This pin joins a vise screw to its jaw, so that the jaw can swivel to match angled work. Heights are from the screw's axis, which crosses the pin. The jaw's upper ear lies 6.1 to 8.1 mm above, with a 12.3 mm hole. The lower ear lies 10.9 to 12.9 mm below, with an 8.3 mm hole. The table is 13 mm below, and has a track 8.5 mm wide along the screw. The screw ends in a shoulder 8.4 mm across, then a tip 6 mm in diameter, which turns in the pin. A clip sits on the tip, its near face 10.8 mm from the shoulder, and pulls the jaw back. The screw pushes with up to 1,250 N. Dusty workshop, 20,000 a year.

The screw needs a flat to push on, since its shoulder on a round pin would touch along a line. I mill a flat 4.5 mm from the pin's centre and drill a 6.3 mm cross hole for the tip. From flat to back is 10.5 mm, which leaves the clip 0.3 mm of play.

The pin is 12 mm in diameter through the upper ear and steps to 8 mm above the lower one. The 8 mm end goes on 3.9 mm into the table's track, so the track guides the jaw. Between the ears the thrust bends the pin with 1,250 x 7.1 x 11.9 / 19 = 5.6 N m. The section at the hole has a modulus of about 43 mm³, so it sees 130 MPa, which cold-headed C10C steel carries. The blank is headed with its step, then milled, drilled and zinc plated. Both ends are chamfered 0.5 mm: the lower one to enter the ears, the upper one to take off its sharp edge.

The model, in CadQuery:

```python
"""Swivel pin. The screw's shoulder pushes on the flat, and its tip turns in the cross hole."""

import cadquery as cq

TOP = 20
BASE_T = 4
SCREW_Z = TOP + 13
JAW_H = 21
JAW_T = 2
JAW_LIFT = 0.1
SWIVEL_D, SWIVEL_PLAY, SWIVEL_FLAT, SWIVEL_TOP = 12, 0.3, 4.5, TOP + JAW_LIFT + JAW_H - SCREW_Z
SWIVEL_STEP_D, SWIVEL_L = 8, JAW_H + BASE_T  # the step passes the lower ear and runs in the base's track
SCREW_D = 10
TIP_D = 6

step = cq.Workplane("XY", origin=(0, 0, SWIVEL_TOP)).circle(SWIVEL_STEP_D / 2).extrude(-SWIVEL_L)
head = (
    cq.Workplane("XY", origin=(0, 0, SWIVEL_TOP))
    .circle(SWIVEL_D / 2)
    .extrude(-(JAW_H - JAW_T - SWIVEL_PLAY))
)
pin = step.union(head).faces("<Z or >Z").edges().chamfer(0.5)

flat = (
    cq.Workplane("XY")
    .box(SWIVEL_D, SWIVEL_D, SCREW_D + 2, centered=(False, True, True))
    .translate((SWIVEL_FLAT, 0, 0))
)
cross_hole = (
    cq.Workplane("YZ")
    .circle((TIP_D + SWIVEL_PLAY) / 2)
    .extrude((SWIVEL_D + 2) / 2, both=True)
)

result = pin.cut(flat).cut(cross_hole)
```
